- Closes the rear end of a generator set's engine bay, so that leaked oil and coolant stay on the bay's floor. Behind it lies a cable space that is open to the ground.
- Datum: top of the steel tank lid that forms the floor, and the set's middle.
- The lid reaches 476 mm to each side. There a channel rail begins, open toward the middle: its lower flange's upper face is at 4 mm, its web's inner face 546 mm from the middle, its upper flange's underside at 141 mm. The inside bends have 4 mm radius.
- Lid and rails are 4 mm steel.
- A cabinet deck behind it has a lip that ends 85 mm above the lid. The whole opening below and beside that lip must be shut.
- Must hold 60 L on ground sloping by up to 3°. The bay's other end is closed 2,448 mm away.
- Hot oil, coolant, diesel; constant shaking.
- Yearly need: 300.

A single flat plate of S235, laser cut and welded tight to lid and rails, dams the floor and shuts the way to the ground. It needs no fold.

On level ground 60 L stands only 60 / (2.448 x 1.092) = 22 mm deep. On a 3° slope it gathers against one end: √(2 x 0.06 x 0.052 / 1.092) = 0.076 m. The plate is 140 mm high, because the opening under the deck and inside the rails has to be closed as well.

Its outline follows the floor: 950 mm wide on the lid, then a 5 mm step up over each rail's flange, and 1,090 mm between the webs. The plate must be slid in along the rails, whose webs are 1,092 mm apart and whose flanges are 137 mm apart; at that full size it would jam. So every edge that faces a rail stands back by 1 mm, which leaves 1,090 x 135 mm inside the rails; the weld fills the gap. The outer corners have 3 mm radius, to keep the same gap round the rails' 4 mm bends; square ones would still foul them.

The plate is 4 mm thick like its neighbours, so both sides of each seam take the weld's heat alike. It has no holes. Powder coat goes on with the skid.

The part in OpenSCAD (millimetres):

```openscad
// Rear kerb. Welded tight across lid and rails at the rear end of the engine bay, it dams the floor and shuts the way to the ground

$fn = 96;

WIDTH = 1100;
SIDE_Y = WIDTH / 2;
PLATE = 4;
RAIL_H = 145;
RECESS = 70;  // the tank's wall stands this far behind the rail
TANK_Y = SIDE_Y - RECESS;
INNER_Y = TANK_Y - PLATE;
PLAY = 1;  // at each edge that faces a rail, to slide the plate in; the weld fills it

web = SIDE_Y - PLATE;
top = RAIL_H - PLATE;

module side() {
    // plate between the rails' webs, with rounded corners
    offset(r = PLATE - PLAY)
        translate([-web + PLATE, 2 * PLATE])
            square([2 * (web - PLATE), top - 3 * PLATE]);

    // foot on the lid, between the rails' lower flanges, run up into the plate
    translate([-INNER_Y + PLAY, 0])
        square([2 * (INNER_Y - PLAY), 2 * PLATE]);
}

translate([-PLATE, 0, 0])
    rotate([90, 0, 90])
        linear_extrude(PLATE)
            side();
```
